In a print head, a toothed wheel drives a 1.75 mm plastic strand. A small roller presses the strand against the wheel. Design the lever that carries the roller.

Origin: on the strand's axis, level with the wheel's axis. x points from the strand to the lever, z up, y along the wheel's axis.
- Pivot: fixed bush, 4.44 outside, 17 long, at x = 9.25, z = -15.5.
- Roller: 623 bearing (3 x 10 x 4), axis at x = 5.85, z = 0, centred on y = 0, on a 3 mm pin.
- Spring: 24 N toward the strand with the lever shut, rising 5.3 N per mm, 6 outside, on a fixed M3 rod along x at y = -5, z = 19. A 12 mm knurled nut sets it.
- Housing: face at x = 5, open between z = -6.5 and 6.5. Free width y = -10 to 7. Its top, at z = 26, carries the strand's tube fitting, 7.8 outside and 17 high, on the strand's axis.

The lever swings up to 5°, and the operator opens it by finger to load strand. Surroundings are water-cooled. 120 a year.

The spring acts 34.5 mm above the pivot and the roller 15.5 mm, so 24 N becomes 24 x 34.5 / 15.5 = 53 N on the strand. Bending at the roller is only 24 x 19 = 460 N mm, about 7 MPa, so milled 6061 is ample, and light on a fast head.

The lever is a bar 7.6 mm thick and 16.6 mm wide, 0.2 mm clear on each side. The bush is longer than the lever, so its screw can be tightened without jamming the swing. The bar's face stands 0.45 mm off the housing, which lets the roller follow a thin strand.

A 7 mm boss reaches into the housing's opening to hold the pin, which presses into a 2.98 mm bore. A 4.4 x 14 mm slot takes the roller. The rod passes a 4.2 mm hole, wide enough for the swing.

The bar ends at z = 34, 8 mm above the housing. The lever opens away from the strand, so the finger pulls it from the housing's side. The tube fitting stands only 1.55 mm from the bar there, so a fingertip hooks in from the -y side, on the 5.9 mm of the bar's width that the fitting leaves free. At z = 30 the pull starts at 24 x 34.5 / 45.5 = 18 N. At 5° the spring is 34.5 x sin 5° = 3 mm shorter and presses with 24 + 3 x 5.3 = 40 N, so the pull ends at 40 x 34.5 / 45.5 = 30 N, which is firm but still within one finger's strength. The lever is tumbled and stays uncoated.

The model, in CadQuery:

```python
"""Pinch lever."""

import cadquery as cq

FEED_X = -6.25
ROLLER_X = 5.85
FEED_HOLES = [(FEED_X + x, z) for x in (-15.5, 15.5) for z in (-15.5, 15.5)]  # NEMA 17
PIVOT = FEED_HOLES[2]
BODY_Y = (-10, 7)
TENSION = (-5, 19)
LEVER_R = 3.8
LEVER_BORES = (4.5, 2.98)
ROLLER_SLOT = (4.4, 14)


def make_pinch_lever():
    y = (BODY_Y[0] + 0.2, BODY_Y[1] - 0.2)
    width = y[1] - y[0]
    side = cq.Workplane("XZ", origin=(0, y[0], 0))

    # The XZ workplane faces -Y, so negative lengths extrude towards +Y
    lever = (
        side.moveTo(PIVOT[0], (PIVOT[1] + 34) / 2)
        .rect(2 * LEVER_R, 34 - PIVOT[1])
        .extrude(-width)
        .union(side.moveTo(*PIVOT).circle(LEVER_R).extrude(-width))
        .union(side.moveTo(ROLLER_X, 0).circle(7 / 2).extrude(-width))
    )

    # Inner corners between the arm and the roller boss
    back = PIVOT[0] - LEVER_R
    lever = (
        lever.edges("|Y")
        .edges(cq.selectors.BoxSelector((back - 0.01, y[0], -5), (back + 0.01, y[1], 5)))
        .fillet(2.5)
    )

    slot = (
        cq.Workplane("XY")
        .box(20, *ROLLER_SLOT, centered=(False, True, True))
        .edges("|X")
        .fillet(1.6)
    )
    lever = lever.cut(slot)

    for d, place in zip(LEVER_BORES, (PIVOT, (ROLLER_X, 0))):
        lever = lever.cut(side.moveTo(*place).circle(d / 2).extrude(-width))

    return lever.cut(cq.Workplane("YZ").moveTo(*TENSION).circle(4.2 / 2).extrude(20))


result = make_pinch_lever()
```
